Behind a prosthesis's shank, a fork takes the pull of a drive screw. One of these on each side ties the fork to the sleeve round the shank tube.

Datum: the shank's axis and the top of the base plate below; (forward, up) in mm.
- Sleeve: two flats in one plane, each 19 wide and 14 tall, centred on M6 threads at (0, 58) and (0, 19).
- Fork: flat side in the same plane, M6 thread at (-42, 19). A shoulder on the fork stands 52.5 behind the axis.
- The base plate's top is at 0. The fork stands on it, held from below by two M5 screws and two dowels, which keep it from turning about its M6 screws.
- The screws are 12 long and should engage about 8 mm.
- Load on each side: 1 kN up or down at (-66, 24) in use, 1.85 kN in a rare overrun.
- Sweat; four a year.

All three screws lie in one plane, so a flat plate does the job. It is laser-cut from 4 mm 6061-T6, tumbled and anodised, with no bends and no milling.

The load acts behind the plate and bends it in its own plane, where it is stiff. Just behind the sleeve, 26 mm from the axis, it is 64 tall: 1,850 × 40 / (4 × 64² / 6) = 27 MPa in an overrun. The softer alloy is ample.

It runs from 21 ahead of the axis to 52 behind, just short of the fork's shoulder. It is 85 tall at the sleeve, where the two screws are 39 apart, and slopes down to 41 at the rear edge to save weight. The holes are 6.6 mm, so all three screws start easily. The plate is symmetrical through its thickness and fits either side.

The model, in FreeCAD:

```python
"""Bracket plate."""

import math

import FreeCAD as App
import Part
from FreeCAD import Vector

CLEAR = {2.5: 2.9, 3: 3.4, 4: 4.5, 5: 5.5, 6: 6.6}
BASE_TOP = -320
BRACKET_T, BRACKET_TOP, BRACKET_FRONT, BRACKET_BACK = 4, -235, 21, -52
SLEEVE_SCREWS = (-262, -301)
FORK_SCREW = (-42, -301)


def rounded_outline(corners):
    """A polygon from (x, y, corner radius)."""
    points = [Vector(x, y, 0) for x, y, _ in corners]
    arcs = []
    for i, (_, _, radius) in enumerate(corners):
        corner = points[i]
        back = (points[i - 1] - corner).normalize()
        ahead = (points[(i + 1) % len(points)] - corner).normalize()
        half = back.getAngle(ahead) / 2
        setback = radius / math.tan(half)
        inward = (back + ahead).normalize()
        middle = corner + inward * (radius / math.sin(half) - radius)
        arcs.append((corner + back * setback, middle, corner + ahead * setback))

    edges = []
    for i, (start, middle, end) in enumerate(arcs):
        edges.append(Part.Arc(start, middle, end).toShape())
        edges.append(Part.LineSegment(end, arcs[(i + 1) % len(arcs)][0]).toShape())
    return Part.Face(Part.Wire(edges))


def bracket_plate():
    """About the shank's axis and the base plate's top; the constants' heights count from the knee's axis, 320 above that."""
    corners = [(BRACKET_FRONT, BASE_TOP, 2), (BRACKET_FRONT, BRACKET_TOP, 4), (-21, BRACKET_TOP, 4), (-26, -256, 20), (BRACKET_BACK, -279, 5), (BRACKET_BACK, BASE_TOP, 2)]
    outline = rounded_outline([(x, z - BASE_TOP, r) for x, z, r in corners])
    plate = outline.extrude(Vector(0, 0, BRACKET_T))
    for x, z in (FORK_SCREW, *((0, z) for z in SLEEVE_SCREWS)):
        plate = plate.cut(Part.makeCylinder(CLEAR[6] / 2, BRACKET_T + 2, Vector(x, z - BASE_TOP, -1)))
    return plate


result = bracket_plate()
Part.show(result)
```
